- Job: hold a drone's folded arm against its frame. The arm snaps in and pulls out by hand; for the road a bought pin closes the mouth.
- Datum: centre of the screw pattern on the frame beam's flat outer face. x runs along the beam, y across it, z out of it.
- Beam: face 55 mm high (y ±27.5), with M4 threads at x ±15.5, y ±20.5.
- Arm: 50 mm round carbon tube. Its axis passes x 0, y 43.6, z 58.5, and per 100 mm of x it moves 31.9 in y and 25.3 in z. It arrives from the +z side at a slant: for each 10 mm that it is still out, its axis lies 1.7 mm further toward +y.
- Pin: 5 mm diameter, 75 mm long, parallel to y at x 0, z 87.3.
- Outdoors, with spray chemicals and road vibration.
- 800 a year.

The tube's axis lies 16 mm beyond the beam's edge, so the seat has to overhang its own base. A 40 x 54 mm foot takes the four screws, and a ribbed buttress ties it to the seat.

The jaws slant 17.7 degrees with the tube and stand 50.6 mm apart. One flares to guide the tube in. The other carries a bead that narrows the mouth to 48 mm, so the tube has to spring it: by 2 mm if it slides along the flare, and by about 3.4 mm on the path that the arm's hinge gives it. That jaw is about 4.3 mm thick, 20 wide and free over 48 mm. With a modulus of 5.5 GPa its stiffness is 3EI/L³, about 20 N/mm, so it pushes sideways with 40 to 70 N as the tube passes. The snap force is to be tested.

Glass-filled nylon gives spring and stiffness in one moulding. Two cores from the beam side hollow the block under the tube and leave 3.5 mm below the seat, which avoids a thick lump that would sink. The pin's holes cross the pull of the mould, so they are drilled afterwards, one from each side.

The part in FreeCAD (millimetres):

```python
"""Right clip."""

import math
import FreeCAD as App
import Part
from FreeCAD import Vector

CLEAR = {3: 3.4, 4: 4.5, 5: 5.5, 6: 6.6}
CORNER_R, ROOT_R = 1.4, 0.7  # a moulding's inside corners, between walls and at the roots of ribs


def sin(angle):
    return math.sin(math.radians(angle))


def cos(angle):
    return math.cos(math.radians(angle))


def tan(angle):
    return math.tan(math.radians(angle))


def either(size):
    return (size, -size)


MOTOR_X, MOTOR_Y = 1341 / 2, 1711 / 2
HINGE_X, HINGE_Y, BEAM_Z = 282, 234, 461
ARM_ANGLE = math.degrees(math.atan2(MOTOR_Y - HINGE_Y, MOTOR_X - HINGE_X))
HINGE_LEAN = 18  # front arms fold aft and down, rear arms forward and up
FOLD = 107
HINGE = App.Placement(Vector(-HINGE_X, -HINGE_Y, BEAM_Z),
                      App.Rotation(Vector(0, 0, 1), ARM_ANGLE - 180) * App.Rotation(Vector(1, 0, 0), -HINGE_LEAN))  # x along the arm, y the side it folds to, z the pin
BEAM_W = 30
SIDE_Y = 195
SIDE_OUT = SIDE_Y + BEAM_W / 2
CLIP_X, CLIP_HOLE_X, CLIP_HOLE_Z = 145.5, 15.5, 20.5
TUBE_D = 50
FOLDED = HINGE.Rotation.multVec(Vector(cos(FOLD), sin(FOLD), 0))
CLIP_SEAT = HINGE.Base + FOLDED * ((HINGE_X - CLIP_X) / FOLDED.x)
CLIP_SLANT = math.degrees(math.atan2(FOLDED.z, FOLDED.x))
CLIP_W, CLIP_BASE, CLIP_FOOT, CLIP_WALL, CLIP_JAW, CLIP_BEAD, CLIP_LIP = 20, (40, 54), 4, 2.8, 4.3, 6.4, 35
CLIP_DEPTH, CLIP_DROP = -CLIP_SEAT.y - SIDE_OUT, BEAM_Z - CLIP_SEAT.z
CLIP_PIN_D, CLIP_PIN_L, CLIP_PIN_KNOB, CLIP_PIN_Z = 5, 75, (10, 8), CLIP_DEPTH + TUBE_D / 2 + 3.8  # shuts the jaws behind the folded arm


def outline(points, z):
    """A polygon as a closed wire; a third number rounds that corner."""
    spots = [Vector(p[0], p[1], z) for p in points]
    corners = []
    for i, spot in enumerate(spots):
        radius = points[i][2] if len(points[i]) > 2 else 0
        back = (spots[i - 1] - spot).normalize()
        ahead = (spots[(i + 1) % len(spots)] - spot).normalize()
        half = back.getAngle(ahead) / 2
        reach = radius / math.tan(half)
        middle = spot + (back + ahead).normalize() * (radius / math.sin(half) - radius)
        corners.append((spot + back * reach, middle, spot + ahead * reach, radius))
    edges = []
    for i, (start, middle, end, radius) in enumerate(corners):
        if radius:
            edges.append(Part.Arc(start, middle, end).toShape())
        edges.append(Part.LineSegment(end, corners[(i + 1) % len(corners)][0]).toShape())
    return Part.Wire(edges)


def shrink(points, insets):
    """An anticlockwise polygon whose sides move inward, each by its own inset."""
    moved = []
    for i, (x, y, *radius) in enumerate(points):
        last, following = points[i - 1], points[(i + 1) % len(points)]
        before = Vector(x - last[0], y - last[1], 0).normalize()
        after = Vector(following[0] - x, following[1] - y, 0).normalize()
        step = (after * insets[i - 1] - before * insets[i]) * (1 / before.cross(after).z)
        moved.append((x + step.x, y + step.y, *[r - insets[i] for r in radius]))
    return moved


def oblong(x0, x1, y0, y1, radius):
    return [(x, y, radius) for x, y in ((x0, y0), (x1, y0), (x1, y1), (x0, y1))]


def prism(points, start, end, taper):
    """A polygon extruded along z; it narrows toward the end by the taper."""
    narrowed = shrink(points, [abs(end - start) * tan(taper)] * len(points))
    if len(points[0]) > 2:
        return Part.makeLoft([outline(points, start), outline(narrowed, end)], True, True)
    first = [Vector(x, y, start) for x, y in points]
    last = [Vector(x, y, end) for x, y in narrowed]
    sides = [[first[i - 1], first[i], last[i], last[i - 1]] for i in range(len(points))]
    faces = [Part.Face(Part.makePolygon(corners + corners[:1])) for corners in (first[::-1], last, *sides)]
    shell = Part.Shell(faces)
    if shell.Volume < 0:
        shell.reverse()
    return Part.Solid(shell)


def pocket(points, mouth, floor, taper, radius=CORNER_R):
    """The room of a drafted pocket along z, whose floor meets its walls in a radius."""
    room = prism(points, mouth, floor, taper)
    return room.makeFillet(radius, level_edges(room, floor))


def level_edges(shape, z):
    return [edge for edge in shape.Edges if all(abs(p.z - z) < 0.001 for p in edge.discretize(3))]


def creases(shape, angle):
    """The edges at which the surface turns by more than an angle."""
    found = []
    for edge in shape.Edges:
        middle = edge.discretize(3)[1]
        normals = [face.normalAt(*face.Surface.parameter(middle)) for face in shape.ancestorsOfType(edge, Part.Face)]
        if math.degrees(normals[0].getAngle(normals[-1])) > angle:
            found.append(edge)
    return found


JAWS = App.Placement(Vector(0, -CLIP_DROP, 0), App.Rotation(Vector(0, 0, 1), CLIP_SLANT + 90) * App.Rotation(Vector(1, 0, 0), 90))
CLIP_BACK, CLIP_GAP = CLIP_DEPTH - TUBE_D / 2 - 3.6, TUBE_D / 2 + 0.3
CLIP_TIP, CLIP_REACH, CLIP_LOW = CLIP_DEPTH + CLIP_LIP, CLIP_GAP + CLIP_JAW, -CLIP_GAP - CLIP_WALL
CLIP_BEAD_Z, CLIP_FLARE, CLIP_BUTTRESS = CLIP_DEPTH + 19, 8.5, 31.5  # the tube comes in at a slant, from the flared jaw's side
CLIP_CORES = [(-CLIP_GAP, -1.2, CLIP_BACK - 3.5), (1.2, CLIP_GAP + 2.5, CLIP_BACK - 3.5)]  # from, to, depth
CLIP_RIB, CLIP_CELLS = 1.8, ((CLIP_REACH + 0.8, CLIP_REACH + 15), (CLIP_REACH + 17, CLIP_REACH + CLIP_BUTTRESS - 2.5))  # the buttress has a cell with crossed ribs and one with a single rib
CLIP_CUTS = [[(CLIP_GAP, CLIP_BACK, 2), (CLIP_GAP, CLIP_BEAD_Z - 7.5), (CLIP_GAP - CLIP_BEAD, CLIP_BEAD_Z), (CLIP_GAP, CLIP_TIP + 1), (-CLIP_GAP - CLIP_FLARE, CLIP_TIP + 1),
              (-CLIP_GAP, CLIP_DEPTH - 4), (-CLIP_GAP, CLIP_BACK, 2)],
             [(CLIP_REACH + 3, CLIP_BEAD_Z - 9.5), (CLIP_REACH + 3, CLIP_TIP + 1), (CLIP_REACH - 0.2, CLIP_TIP + 1), (CLIP_REACH - CLIP_BEAD - 0.2, CLIP_BEAD_Z)],
             [(CLIP_LOW, -1), (CLIP_LOW, CLIP_DEPTH - 4), (CLIP_LOW - CLIP_FLARE, CLIP_TIP + 1), (-45, CLIP_TIP + 1), (-45, -1)]]


def clip_band(low, high, inset=0):
    """A strip of the clip's width between two lines that slant as the folded arm does."""
    half = CLIP_W / 2 - inset
    return [(x, -CLIP_DROP + x * tan(CLIP_SLANT) + t / cos(CLIP_SLANT)) for x, t in ((-half, low), (half, low), (half, high), (-half, high))]


def clip_pin_start():
    """The pin passes the middle of both jaws, and its knob bears on the flared one."""
    slope = CLIP_FLARE / (CLIP_LIP + 5) / cos(CLIP_SLANT)
    face = CLIP_LOW / cos(CLIP_SLANT) - CLIP_DROP - slope * (CLIP_PIN_Z - CLIP_DEPTH + 4)
    return Vector(0, face - CLIP_PIN_KNOB[0] / 2 * math.hypot(slope, tan(CLIP_SLANT)), CLIP_PIN_Z)


def midpoint(a, b):
    return ((a[0] + b[0]) / 2, (a[1] + b[1]) / 2)


def clip_pockets():
    """The outlines of the buttress's cells, between their ribs."""
    crossed, split_up = (clip_band(low, high, 3.2) for low, high in CLIP_CELLS)
    rib = CLIP_RIB / 2
    centre = midpoint(crossed[0], crossed[2])
    pockets = [shrink([crossed[i], crossed[(i + 1) % 4], centre], [0, rib, rib]) for i in range(4)]
    a, b, c, d = split_up
    low, high = midpoint(a, b), midpoint(c, d)
    pockets.append(shrink([a, low, high, d], [0, rib, 0, 0]))
    pockets.append(shrink([low, b, c, high], [0, 0, 0, rib]))
    return [[(x, y, ROOT_R + 0.25) for x, y in points] for points in pockets]


def clip_moulding():
    """The left clip, whose y runs opposite to the brief's; the last lines mirror it. Stands on the side beam's face, z outward. The jaw with the bead springs to let the tube pass; the pin holds it on the road."""
    part = prism(clip_band(CLIP_LOW - CLIP_FLARE - 2, CLIP_REACH + 0.5), 0, CLIP_TIP, 0.6)
    for points in CLIP_CUTS:
        room = Part.Face(outline(points, -30)).extrude(Vector(0, 0, 60))
        part = part.cut(room.transformed(JAWS.toMatrix()))
    part = part.removeSplitter()
    part = part.makeChamfer(0.6, creases(part, 100))

    buttress = prism(clip_band(CLIP_GAP, CLIP_REACH + CLIP_BUTTRESS, 0.8), CLIP_FOOT - 1, CLIP_BACK - 8, 1)
    buttress = buttress.makeChamfer(0.6, creases(buttress, 100))
    base = prism(oblong(-CLIP_BASE[0] / 2, CLIP_BASE[0] / 2, -CLIP_BASE[1] / 2, CLIP_BASE[1] / 2, 4), 0, CLIP_FOOT, 1.5)
    buttress = buttress.fuse(base).removeSplitter()
    roots = [edge for edge in level_edges(buttress, CLIP_FOOT)
             if abs(edge.CenterOfMass.x) < CLIP_W / 2 and abs(edge.CenterOfMass.y) < CLIP_BASE[1] / 2 - 1]
    buttress = buttress.makeFillet(ROOT_R, roots)
    part = part.fuse(buttress).removeSplitter()

    for low, high, deep in CLIP_CORES:
        part = part.cut(pocket([(*corner, CORNER_R) for corner in clip_band(low, high, 3)], 0, deep, 1, ROOT_R))
    for points in clip_pockets():
        part = part.cut(pocket(points, CLIP_BACK - 8, CLIP_FOOT, 0.6, ROOT_R))
    for x in either(CLIP_HOLE_X):
        for y in either(CLIP_HOLE_Z):
            part = part.cut(Part.makeCylinder(CLEAR[4] / 2, CLIP_FOOT, Vector(x, y, 0)))
    return part


def make_left_clip():
    part = clip_moulding()
    start = clip_pin_start()
    for y, j in ((0, 1), (CLIP_PIN_L, -1)):  # one from each side
        part = part.cut(Part.makeCylinder(CLIP_PIN_D / 2, CLIP_PIN_L / 3, start + Vector(0, y, 0), Vector(0, j, 0)))
    return part.removeSplitter()


piece = make_left_clip()

result = piece.mirror(Vector(0, 0, 0), Vector(0, 1, 0))
Part.show(result)
```
